If a mower's front head catches a stump while the machine turns, its two lift arms are bent sideways. Stiffen the corner between arm and cross member.

Datum is the corner where the arm's inner face meets the rear face of the cross member, at the member's mid height. The arm is a 20 mm plate running back from there, from 70 mm below to 62 mm above the datum. The cross member is 80 mm square tube. The arm's pivot lies 515 mm behind the datum and 202 mm above it, on the arm's raised rear end, and holds it sideways with up to 5.8 kN; treat the pivot as free to turn.

A lift cylinder's pin ends 74 mm inward from the arm, 55 mm behind the cross member, and must stay clear. Two corners per machine make 300 a year.

Unstiffened, the arm would see 5.8 × 0.515 = 3.0 kN m at the cross member. A plate 20 mm thick and 132 mm high has only 8,800 mm³ in that direction, so it would reach about 340 MPa.

I weld a 15 mm S355 plate flat into the corner, at right angles to the arm. It reaches 65 mm inward at the cross member. Arm and gusset together then have about 27,000 mm³, and the stress drops to about 110 MPa. The cylinder pin keeps about 10 mm of clearance.

The gusset runs 330 mm back. At its end the arm alone carries 5.8 × 0.185 = 1.1 kN m, no more than about 120 MPa. It tapers to 12 mm there, so the stiffness does not end in a step. The highest stress lies on the taper's free edge, about 290 mm back. The gusset is only 19 mm wide there, and arm and gusset together have about 7,200 mm³, less than the arm alone; 5.8 × 0.225 = 1.3 kN m makes about 180 MPa.

The pivot's height also twists the arm with 5.8 × 0.202 = 1.2 kN m, which adds up to about 74 MPa of shear. Even if both peaks met in one spot, they would come to √(180² + 3 × 74²) = 220 MPa, under the 345 MPa yield of S355 at 20 mm. The shape is laser cut with five straight edges.

The part in CadQuery (millimetres):

```python
"""Arm gusset. Lies flat along an arm, back from the cross member, against the head's side load."""

import cadquery as cq

gusset = (
    cq.Workplane("XY")
    .workplane(offset=-15 / 2)
    .polyline([(0, 0), (0, 65), (-40, 65), (-330, 12), (-330, 0)])
    .close()
    .extrude(15)
)

result = gusset
```
